A magnetic encoder reads a small disc magnet on the rear end of a motor shaft. We need the piece that joins the two.

- Shaft end: a tail 3.97 mm in diameter and 2.5 mm long, behind a 5 mm shoulder. The shoulder is the datum.
- Magnet: 6 mm diameter, 2.5 mm thick, magnetised across its diameter. Its outer face must lie 5.5 mm from the shoulder, 1.6 mm from the sensor.
- The magnet must run true with the shaft, and its field must reach the sensor undisturbed.
- The piece turns inside a 10 mm hole in a fixed cap.
- Speed up to 3,000 rpm, surroundings up to about 90 °C.
- 30,000 a year.

Steel would draw the magnet's field away from the sensor, so the holder is brass. C360 also cuts quickly on a bar lathe.

It is a plain sleeve, 8 mm outside, which leaves 1 mm all round in the fixed hole. Its length of 5.5 mm, from the shaft's shoulder to the open end, sets the magnet's position without adjustment. The magnet's pocket is 6.1 mm wide and 2.5 mm deep, so the disc lies flush on a step.

The bore for the tail is 4 mm. Bore and pocket are cut in one chucking. What remains is glue clearance, at most 0.015 + 0.05 = 0.065 mm off centre. The bore is 3 mm long on a 2.5 mm tail, so the tail never pushes on the magnet and spare glue has 0.5 mm to go to. Chamfers lead in both parts.

CAD program (FreeCAD, mm):

```python
"""Magnet holder. The magnet's pocket opens at z = 0; the other end sits on the shaft's tail."""

import FreeCAD as App
import Part
from FreeCAD import Vector

LEAD_IN = 0.3
EDGE_BREAK = 0.2
HOLDER_D, HOLDER_L, HOLDER_BORE, HOLDER_POCKET = 8, 5.5, 4, 6.1
DISC_T = 2.5

r, bore, pocket, edge = HOLDER_D / 2, HOLDER_BORE / 2, HOLDER_POCKET / 2, LEAD_IN
profile = [(pocket + edge, 0), (r, 0), (r, HOLDER_L), (bore + EDGE_BREAK, HOLDER_L), (bore, HOLDER_L - EDGE_BREAK), (bore, DISC_T), (pocket, DISC_T), (pocket, edge)]
points = [Vector(x, 0, z) for x, z in profile]
face = Part.Face(Part.makePolygon(points + points[:1]))
holder = face.revolve(Vector(0, 0, 0), Vector(0, 0, 1), 360)

result = holder
Part.show(result)
```
